A haptic device has swinging arms, each driven by a 0.6 mm wire rope on the rim of a sector. Thin electric leads and the rope's crimped end lie in a pocket in the sector's side. The pocket has to be closed. All positions are from the arm's pivot, x toward the elbow and z upward.

- The sector is a half disc of 67.5 mm radius that ends in a straight edge at z = -9. That edge is scooped to a 25 mm radius about (64, -29.5), where a link bar passes.
- At (-67.5, -9) the sector's corner is rounded to 4.5 mm for the rope.
- The sector has five M2.5 threads for the lid's screws: four at 63 mm radius, at 28, 60, 115 and 165 degrees from x toward z, and one at (47.25, -4.5).
- A motor's capstan stands 69 mm from the pivot at its nearest.
- A fixed cover lies 4 mm from the sector's side.
- The part swings with the arm, so its mass counts. The pocket must open for service.
- 120 a year.

Since the lid swings with the arm, it is aluminium: 1.52 mm of 5052-H32 weighs about 34 g, and steel would weigh almost three times that. Laser cutting gives the whole outline, holes included, in one step. Tumbling takes the edges off before anodising.

The lid follows the sector's straight edge, the scoop for the link bar and the rounded rope corner. Its rim has a radius of 67.9 mm, 0.4 mm proud of the sector, so its edge stands above the centre of a 0.6 mm rope that strays sideways. It still clears the capstan by 1.1 mm.

Five M2.5 button screws hold it, four near the rim and one by the straight edge, so the pocket opens with one key. Lid and heads together are 1.52 + 1.4 = 2.9 mm high, which leaves 1.1 mm to the fixed cover. Plain holes suffice, because there is room for the heads.

The part in build123d (millimetres):

```python
"""Sector lid, drawn flat about the arm's pivot: x toward the elbow, y upward; z = 0 lies on the sector's side and z points away from it."""

import math
from build123d import *

SECTOR_R = 67.5
SECTOR_EDGE = 9
SECTOR_LID = 1.52
SECTOR_SCREWS = [(63 * math.cos(math.radians(a)), 63 * math.sin(math.radians(a))) for a in (28, 60, 115, 165)] + [(0.7 * SECTOR_R, -4.5)]
ROPE_BEND = 4.5
SCOOP_R, SCOOP_AT = 25, (64, -29.5)  # in the edge of sector and lid, where the bar passes at full swing
CLEARANCE = {2: 2.4, 2.5: 2.9, 3: 3.4, 4: 4.5, 5: 5.5, 6: 6.6, 8: 9, 10: 11}
CUT = Mode.SUBTRACT


def disc(r, at=(0, 0), mode=Mode.ADD):
    with Locations(at):
        Circle(r, mode=mode)


def patch(u0, u1, v0, v1, r=0, mode=Mode.ADD):
    with Locations(((u0 + u1) / 2, (v0 + v1) / 2)):
        RectangleRounded(abs(u1 - u0), abs(v1 - v0), r, mode=mode) if r else Rectangle(abs(u1 - u0), abs(v1 - v0), mode=mode)


def blend(sketch, r, *corners):
    """Rounds the sketch's corners that lie nearest to the given points."""
    for corner in corners:
        fillet(sketch.vertices().sort_by_distance((*corner, 0))[0], r)


with BuildPart() as lid:
    with BuildSketch() as shape:
        disc(SECTOR_R + 0.4)
        patch(-90, 90, -90, -SECTOR_EDGE, mode=CUT)
        disc(SCOOP_R, SCOOP_AT, CUT)
        blend(shape, ROPE_BEND, (-SECTOR_R, -SECTOR_EDGE))
        blend(shape, 2, (SECTOR_R, SCOOP_AT[1] + SCOOP_R))
        for at in SECTOR_SCREWS:
            disc(CLEARANCE[2.5] / 2, at, CUT)
    extrude(amount=SECTOR_LID)

result = lid.part
```
